The robot's arm stands on a turntable. This piece joins the turntable to the shoulder joint. The origin is where the shoulder's level axis (x, to the left) crosses the turntable's upright axis (z); mm.

- Turntable at z = -54: 78 across, with a spigot 35.94 × 2. M4 threads on a 67 circle, 18 degrees either side of x and y.
- Shoulder output at x = -17, facing left: pilot 46; eight M6 threads on a 30 circle, the first 22.5 degrees from z; two 4 mm dowels on a 33 circle, above and below the axis. Its screws go in from the left.
- A round cap closes the left side at x = 21: spigot 42.94 × 9 with an O-ring, gripped front and back 6.3 in by M3 set screws, which thread lock seals.
- A cable plug, 15 × 30, stands on the turntable's spigot. Its 4.5 mm cable turns into the shoulder's axis.

The shoulder gives 170 N m at peak. Weatherproof; 40 a year.

Three bores meet inside this piece, and all must seal. It is milled from one block of 6061 on five sides, all but the top, with no joints to leak.

The body is 54 mm wide and 42 thick, with a round top about the shoulder's axis. At the foot, where the 36 mm bore weakens it, 170 N m gives about 10 MPa. Stiffness and room set its size, not strength.

On the right, a 46.06 mm recess, 4 deep, centres the joint's output. A 6 mm floor takes its screws and dowels. On the left, a 43 mm bore lets a key reach those screws, and the cap closes it.

From below, the foot's bore is 24 deep and then narrows to 16 mm round the plug. It opens into the cap's bore, where the cable turns.

The foot is a disc 78 mm across and 5 thick. Its eight holes lie beside the body's flat sides, so the screw heads clear its corners.

The model, in FreeCAD:

```python
"""Pedestal."""

import math
import FreeCAD as App
import Part
from FreeCAD import Vector

SHOULDER_Z = 240
UPPER_X = -61
PLATE_D, PLATE_Z, FOOT_Z, FOOT_CIRCLE, PEDESTAL_X, PEDESTAL_D = 78, 186, 191, 67, 21, 54
SIZE_25 = dict(long=34, out=30, count=8, thread=6, dowel=4, dowels=33)
REDUCERS = {25: SIZE_25}
UNIT_X = 12
GUARD_D = 9
BOSS = dict(dowel_room=0.1)
CAP_BORE = 43
CAP_SCREW_IN = 6.3
SHOULDER = dict(offset=-9, floor=7, pilot=46, size=25)
PEDESTAL_FLOOR = 6
HARNESS_PLUG = (15, 30)
CLEAR = {2.5: 2.9, 3: 3.4, 4: 4.5, 5: 5.5, 6: 6.6}  # ISO 273 medium
LEAD = 0.5
SLIP = 0.06


def sin(degrees):
    return math.sin(math.radians(degrees))


def cos(degrees):
    return math.cos(math.radians(degrees))


X = Vector(1, 0, 0)
Y = Vector(0, 1, 0)
Z = Vector(0, 0, 1)


def hole(d, deep, at, way):
    return Part.makeCylinder(d / 2, deep, at, way)


def seat(d, deep, at, way):
    """A bore with a lead-in."""
    lead = Part.makeCone(d / 2 + LEAD, d / 2, LEAD, at, way)
    return lead.fuse(Part.makeCylinder(d / 2, deep - LEAD, at + way * LEAD, way))


def circle_at(d, angles, z=0):
    return [Vector(d / 2 * cos(angle), d / 2 * sin(angle), z) for angle in angles]


def circle_along_x(d, count, x, start=0):
    angles = [start + 360 * k / count for k in range(count)]
    return [Vector(x, -d / 2 * sin(angle), d / 2 * cos(angle)) for angle in angles]


SIDES = (1, -1)


def spline_x(drum):
    """Where the reducer begins in a drum, the joint's housing, along x from the axis of the arm's tube."""
    return drum["offset"] + UNIT_X


def output_face(drum, drum_x, link_x):
    return drum_x + spline_x(drum) + REDUCERS[drum["size"]]["long"] + drum["floor"] - link_x


def output_seat(drum, mouth, face, floor, end):
    """Along x: the recess for the joint's output from mouth to face, its screw and dowel holes through the floor, and the room behind up to the cap."""
    unit = REDUCERS[drum["size"]]
    screws = circle_along_x(unit["out"], unit["count"], face, 180 / unit["count"])
    dowels = circle_along_x(unit["dowels"], 2, face)
    tools = [
        seat(drum["pilot"] + SLIP, face - mouth, Vector(mouth, 0, 0), X),
        seat(CAP_BORE, end - face - floor, Vector(end, 0, 0), -X),
        hole(GUARD_D, floor, Vector(face, 0, 0), X),
    ]
    tools += [hole(CLEAR[unit["thread"]], floor, p, X) for p in screws]
    tools += [hole(unit["dowel"] + BOSS["dowel_room"], floor, p, X) for p in dowels]
    return tools


FOOT_PILOT = 36
PLUG_ROOM = 24
PLUG_BORE = HARNESS_PLUG[0] + 1
FOOT_ANGLES = [quarter + s * 18 for quarter in range(0, 360, 90) for s in SIDES]
SHOULDER_FACE_X = output_face(SHOULDER, UPPER_X, 0)


def make_pedestal():
    """Its origin is on the shoulder's axis. The arm's plug lies in its foot."""
    foot, top, r = PLATE_Z - SHOULDER_Z, FOOT_Z - SHOULDER_Z, PEDESTAL_D / 2

    a = Vector(-PEDESTAL_X, -r, top)
    b = Vector(-PEDESTAL_X, r, top)
    c = Vector(-PEDESTAL_X, r, 0)
    d = Vector(-PEDESTAL_X, -r, 0)
    profile = Part.Wire([
        Part.LineSegment(a, b).toShape(),
        Part.LineSegment(b, c).toShape(),
        Part.Arc(c, Vector(-PEDESTAL_X, 0, r), d).toShape(),
        Part.LineSegment(d, a).toShape(),
    ])
    body = Part.Face(profile).extrude(X * (2 * PEDESTAL_X))
    plate = Part.makeCylinder(PLATE_D / 2, top - foot, Vector(0, 0, foot))
    body = body.fuse(plate).removeSplitter()

    tools = output_seat(SHOULDER, -PEDESTAL_X, SHOULDER_FACE_X, PEDESTAL_FLOOR, PEDESTAL_X)
    tools.append(seat(FOOT_PILOT, PLUG_ROOM, Vector(0, 0, foot), Z))
    tools.append(hole(PLUG_BORE, -foot - 15, Vector(0, 0, foot), Z))
    tools += [hole(CLEAR[4], top - foot, p, Z) for p in circle_at(FOOT_CIRCLE, FOOT_ANGLES, foot)]
    for s in SIDES:
        tools.append(hole(3, r - CAP_BORE / 2 + 1, Vector(PEDESTAL_X - CAP_SCREW_IN, s * r, 0), Y * -s))
    for tool in tools:
        body = body.cut(tool)
    return body.removeSplitter()


result = make_pedestal()
Part.show(result)
```
